Between a servo's output shaft and its potentiometer, this piece passes on the turn, up to 97 degrees each way, without free play and without forcing the two axes into line, though they may lie 0.3 mm apart. Heights go down from the shaft's foot: a slot 2.8 mm wide and 2.4 deep crosses the 6 mm foot, 0.6 off centre, the ring of the shaft's bearing begins 1.6 above the foot's end, and the potentiometer's 4 mm shaft, flattened to 3 mm within 0.03 either way, ends at 1.6 and its face lies at 3.4; at mid travel the flat stands square to the slot. The bore around them is 10.9 mm wide, the load is only the wiper's drag, the parts can be greased, they must not go together half a turn out, and we need 5,000 a year.

A plate that slides one way on the shaft and crosswise on the potentiometer passes on only the turn. Plain tongues need clearance, which would show as play, so I make both ends from pairs of spring leaves.

Acetal is springy and slides well, and moulding forms the leaves in one shot. They are 3.8 mm wide and 0.8 thick at the root. They lean by 0.1 mm toward their faces, and their crests are drawn 0.04 into them, so they always press. That small lean springs out of the mould without slides.

The plate between them is 9.6 mm across and 1 thick, which leaves 0.65 mm all round in the bore, over twice the 0.3 that the axes may lie apart. The upper pair sits 0.6 off centre like the slot, so it enters one way round only. The lower pair is not keyed, though: it also goes onto the potentiometer half a turn out, with the plate 1 mm off centre. With an 8 mm plate, only a corner of the tongue, caught on the bearing's ring, would then hold the potentiometer 0.4 mm off its seat, and its screws might force that. At 9.6 mm the plate itself fouls the bore by 0.35 mm when it is half a turn out, and so bars the potentiometer from its seat. Two 1 mm pegs beside the lower pair stop the plate 0.3 mm either way on the potentiometer's shaft, and keep it near centre until the tongue finds its slot.

CAD program (build123d, mm):

```python
"""Sensor coupler. z runs up from the lower leaves' tips, which lie 3.3 below the shaft's foot. The floating drive plate: a split tongue along y above, a sprung socket along x below. Only the leaves' crests bear, so it passes on nothing but the turn."""

import math
from build123d import *

DRAFT = 0.5
LEAD_IN = 0.3
DRIVE_W, DRIVE_H, DRIVE_OFFSET = 2.8, 2.4, 0.6  # tongue and slot lie off centre, so that they meet one way round only
COUPLER_D, COUPLER_H, COUPLER_SOCKET, COUPLER_FLOAT = 9.6, 3, 2, 0.3  # so wide that it fouls the 10.9 bore if it sits half a turn out on the potentiometer; it floats by the last of these to each side; endwise it has as much above it and 0.1 below
LEAF_W, LEAF_T, LEAF_ROOT_R, PEG_D = 3.8, 0.8, 0.2, 1  # tongue and socket are each a pair of spring leaves; two pegs end the socket
LEAF_GRIP, LEAF_LEAN = 0.04, 0.1  # each leaf leans toward its flank, and its crest is drawn this far into it, so the turn has no play
POT_SHAFT_D = 4
POT_FLAT = 3
ON_FLOOR = (Align.CENTER, Align.CENTER, Align.MIN)
HANGING = (Align.CENTER, Align.CENTER, Align.MAX)


def lean(height, angle=DRAFT):
    """How far a drafted wall moves over that height."""
    return height * math.tan(math.radians(angle))


def leaf_section(flank, toward, root, height):
    """A spring leaf that stands at height root, reaches up or down by height, and presses in the direction toward on the face at flank."""
    reach, way = abs(height), math.copysign(1, height)
    outline = [(-LEAF_LEAN, 0), (0, reach - LEAD_IN), (-LEAD_IN, reach), (lean(reach, 1) - LEAF_T, reach), (-LEAF_LEAN - LEAF_T, 0)]
    with BuildSketch(mode=Mode.PRIVATE) as section:
        with BuildLine():
            Polyline(*[(flank + toward * (LEAF_GRIP + u), root + way * v) for u, v in outline], close=True)
        make_face()
    return section.sketch


with BuildPart() as coupler:
    with Locations((0, 0, COUPLER_SOCKET)):
        Cone(COUPLER_D / 2, COUPLER_D / 2 - lean(COUPLER_H - COUPLER_SOCKET, 1), COUPLER_H - COUPLER_SOCKET, align=ON_FLOOR)
    # Tongue: two leaves spread into the shaft's slot
    with BuildSketch(Plane.XZ):
        for side in (-1, 1):
            add(leaf_section(DRIVE_OFFSET + side * DRIVE_W / 2, side, COUPLER_H, DRIVE_H))
    extrude(amount=LEAF_W / 2, dir=(0, 1, 0), both=True)
    # Socket: one leaf on the potentiometer's flat, one on the round behind it
    with BuildSketch(Plane.YZ):
        add(leaf_section(POT_FLAT - POT_SHAFT_D / 2, -1, COUPLER_SOCKET, -COUPLER_SOCKET))
        add(leaf_section(-POT_SHAFT_D / 2, 1, COUPLER_SOCKET, -COUPLER_SOCKET))
    extrude(amount=LEAF_W / 2, dir=(1, 0, 0), both=True)
    roots = coupler.edges().filter_by(GeomType.LINE).filter_by_position(Axis.Z, COUPLER_SOCKET - 0.01, COUPLER_H + 0.01)
    fillet([e for e in roots if abs(e.length - LEAF_W) < 0.01], LEAF_ROOT_R)
    # Pegs that centre it until the tongue has found its slot
    with Locations((0, 0, COUPLER_SOCKET)):
        with GridLocations(POT_SHAFT_D + 2 * COUPLER_FLOAT + PEG_D, 0, 2, 1):
            Cone(PEG_D / 2 - lean(COUPLER_SOCKET, 1), PEG_D / 2, COUPLER_SOCKET - LEAD_IN, align=HANGING)

result = coupler.part
```
